- Wheel in the slow half of a servo's gear train, fixed to a pinion on the same pin.
- Datum: top face of the output gear, which it overhangs. The cover's bearing housing is 2.6 mm above.
- The output shaft, 6.6 mm in diameter, stands 10.8 from the wheel's axis.
- Driven by a pinion of 10 teeth, module 0.4, 20°, shift +0.4, at 9 mm centres, with full teeth from -0.3 to 2.5. Reduction 35 : 10.
- Its own pinion has 9 teeth of module 0.6, shift +0.4, turned down to 5.2 mm diameter from 0.4 to 2.5.
- Stall torque 0.77 N m, 260 rpm unloaded, greased. Play here shows at the output, divided by three.
- 200,000 wheels a year.

Height and torque decide this wheel. Only 2.6 mm lies between the output gear and the housing, so the wheel is 2 mm thick, with 0.4 free below and 0.2 above.

The tooth force is 0.77 / 0.007 = 110 N. On 2 mm of module 0.4 teeth the root sees about 500 MPa, where 7075 aluminium yields. Hence 16MnCr5, case-hardened to 60 HRC.

Thirty-five teeth with a shift of -0.4 reach 7.24 mm from the axis, which clears the output shaft by 0.26. They are thinned by only 0.025 to keep play small.

The centre is a 4.5 bore, broached to the pinion's tooth form out to 5.18, which is 0.02 tight. The wheel is turned, broached, hobbed on that hole and then hardened. Hardening scatters the fit, so loose pairs must be sorted out; the teeth still key the two together.

CAD program (FreeCAD, mm):

```python
"""Third wheel. z = 0 is its underside, 0.4 above the output gear's top face; in the levels below, that face is at 35.1."""

from math import acos, cos, degrees, pi, radians, sin, tan
import FreeCAD as App
import Part
from FreeCAD import Vector

PRESSURE_ANGLE = 20
SHIFT = 0.4
PRESS = 0.02


class Teeth:
    def __init__(self, module, count, shift, backlash=0):
        self.module = module
        self.count = count
        self.shift = shift
        self.backlash = backlash

    @property
    def pitch_r(self):
        return self.module * self.count / 2

    @property
    def tip_r(self):
        return self.pitch_r + self.module * (1 + self.shift)

    @property
    def root_r(self):
        return self.tip_r - 2.25 * self.module


class Gear:
    """A pinion whose cut-down teeth are pressed into its wheel, which their broad lands centre. Levels are (from, to)."""

    def __init__(self, wheel, pinion, wheel_z, spigot_d, pilot_d):
        self.wheel = wheel
        self.pinion = pinion
        self.wheel_z = wheel_z
        self.spigot_d = spigot_d
        self.pilot_d = pilot_d


THIRD = Gear(Teeth(0.4, 35, -SHIFT, 0.025), Teeth(0.6, 9, SHIFT), (35.5, 37.5), 5.2, 4.5)


def polar(r, angle):
    return Vector(r * cos(radians(angle)), r * sin(radians(angle)), 0)


def spline(points):
    curve = Part.BSplineCurve()
    curve.interpolate(points)
    return curve


def tooth_outline(teeth, thinner=0, tip_r=None):
    """Involute teeth, one of them centred on +x."""
    pressure, tip_r = radians(PRESSURE_ANGLE), tip_r or teeth.tip_r
    base_r, root_r = teeth.pitch_r * cos(pressure), teeth.root_r
    pitch = 360 / teeth.count

    def half(r):
        roll = acos(min(base_r / r, 1))
        thick = pi / 2 + 2 * teeth.shift * tan(pressure) - (teeth.backlash + thinner) / teeth.module
        return degrees(thick / teeth.count + tan(pressure) - pressure - tan(roll) + roll)

    radii = [base_r + (tip_r - base_r) * (k / 4) ** 1.5 for k in range(5)]
    foot = half(base_r)
    outline = []
    for k in range(teeth.count):
        mid = k * pitch
        rising = [polar(r, mid - half(r)) for r in radii]
        falling = [polar(r, mid + half(r)) for r in reversed(radii)]
        root = polar(root_r, mid + foot)
        outline += [
            Part.LineSegment(polar(root_r, mid - foot), rising[0]),
            spline(rising),
            Part.Arc(rising[-1], polar(tip_r, mid), falling[0]),
            spline(falling),
            Part.LineSegment(falling[-1], root),
            Part.Arc(root, polar(root_r, mid + pitch / 2), polar(root_r, mid + pitch - foot)),
        ]
    return Part.Face(Part.Wire([curve.toShape() for curve in outline]))


def wheel_hole(gear):
    return tooth_outline(gear.pinion, PRESS, (gear.spigot_d - PRESS) / 2)


gear = THIRD

width = gear.wheel_z[1] - gear.wheel_z[0]
wheel = (
    tooth_outline(gear.wheel)
    .extrude(Vector(0, 0, width))
    .cut(Part.makeCylinder(gear.pilot_d / 2, width))
    .cut(wheel_hole(gear).extrude(Vector(0, 0, width)))
)

result = wheel
Part.show(result)
```
